- Guide the foot of a door's holder rod, stop the door at 107°, and hold it open at 100° or more against wind.
- Datum: cabinet centreline and the closed door's outer face; depths run inward.
- Hinge axis: 1,032.5 mm out, 7.5 mm deep. The rod pivots on the door 300 mm nearer the centre, 18 mm deep.
- The rod is 10 mm round and 560 mm between its upright legs. Its foot runs 58 mm deep, from 174 mm out (shut) to 665.6 mm out (107°). A nut 18.5 mm across corners hangs under it.
- The sill's upstand offers a rear face 36.1 mm deep, with its top edge at 65 mm height.
- The larger door is 1,062 × 1,038 mm. Each 100 Pa of wind pushes about 300 N along the rod.
- Outdoor cabinet, left and right doors.
- 1,600 a year.

The wind should lock the door, not work it loose. With the door wide open, the rod points inward and back toward the centreline, at about 142° to the outward direction. I cut a notch 16 mm long at that same angle from the slot's outer end. A gust that tries to shut the door pushes the foot straight to the notch's end, where the door stands at about 102°.

The slot is 10.4 mm wide for the 10 mm rod. Its outer end stops the foot at 107°. Its inner end leaves 3 mm beyond the shut position, so the door closes on its own stops.

The track is a flat strip of 4.76 mm S235, about 540 × 46 mm, laser-cut. Its straight front edge is welded to the sill's upstand, and it is powder coated with the shell. Behind the notch 9 mm of steel remains. Being flat, the same piece turned over serves a left door.

The part in FreeCAD (millimetres):

```python
"""Holder track. Wind on the open door drives the rod into the notch at the slot's end."""

import math
import FreeCAD as App
import Part
from FreeCAD import Vector

WIDTH = 2083
WALL_X = WIDTH / 2
T = 3.04  # the cabinet's 11 gauge sheet; the track itself is PLATE thick
PLATE = 4.76
JAMB_IN = 30
MULLION_IN = JAMB_IN + 2 * T
DOOR_EDGE_X = WALL_X - 16
DOOR_SWING = 107
HINGE_PIN_D = 8
HINGE_X, HINGE_IN = DOOR_EDGE_X + T + HINGE_PIN_D / 2, 7.5
HOLDER_L = 560
HOLDER_D = 10
HOLDER_X, HOLDER_IN, TRACK_IN = HINGE_X - 300, 18, 58
HOLDER_EYE = HOLDER_D + 0.4
TRACK_EDGE = 24
TRACK_NOTCH = (16, 142)


def polar(radius, angle, about=Vector(0, 0, 0)):
    return about + Vector(radius * math.cos(math.radians(angle)), radius * math.sin(math.radians(angle)), 0)


def swung(point, angle):
    return polar(math.hypot(point.x, point.y), math.degrees(math.atan2(point.y, point.x)) + angle)


def holder_foot(angle):
    """Where the holder rod stands in its track when the door is open by this angle."""
    p = swung(Vector(HOLDER_X - HINGE_X, HOLDER_IN - HINGE_IN, 0), angle)
    return HINGE_X + p.x - math.sqrt(HOLDER_L**2 - (TRACK_IN - HINGE_IN - p.y) ** 2)


def bent_slot(width, start, end, length, angle):
    """A wire with round ends, along +x from start to end and then back by a length at an angle."""
    r = width / 2
    tip = polar(length, angle, end)
    inner = polar(r / math.sin(math.radians((180 - angle) / 2)), (180 + angle) / 2, end)
    a, b = polar(r, -90, start), polar(r, -90, end)
    c, d = polar(r, angle - 90, end), polar(r, angle - 90, tip)
    e, f = polar(r, angle + 90, tip), polar(r, 90, start)
    return Part.Wire([
        Part.LineSegment(a, b).toShape(),
        Part.Arc(b, polar(r, angle / 2 - 90, end), c).toShape(),
        Part.LineSegment(c, d).toShape(),
        Part.Arc(d, polar(r, angle, tip), e).toShape(),
        Part.LineSegment(e, inner).toShape(),
        Part.LineSegment(inner, f).toShape(),
        Part.Arc(f, polar(r, 180, start), a).toShape(),
    ])


shut, wide, rear = holder_foot(0), holder_foot(DOOR_SWING), TRACK_IN + TRACK_EDGE
start = Vector(shut - 3, TRACK_IN, -PLATE)
end = Vector(wide - (HOLDER_EYE - HOLDER_D) / 2, TRACK_IN, -PLATE)

track = Part.makeBox(wide - shut + 2 * TRACK_EDGE, rear - MULLION_IN, PLATE, Vector(shut - TRACK_EDGE, MULLION_IN, -PLATE / 2))
corners = [e for e in track.Edges if abs(e.CenterOfMass.z) < 0.01 and e.CenterOfMass.y > rear - 0.01]
track = track.makeFillet(6, corners)
slot = Part.Face(bent_slot(HOLDER_EYE, start, end, *TRACK_NOTCH)).extrude(Vector(0, 0, 2 * PLATE))
track = track.cut(slot)

result = track
Part.show(result)
```
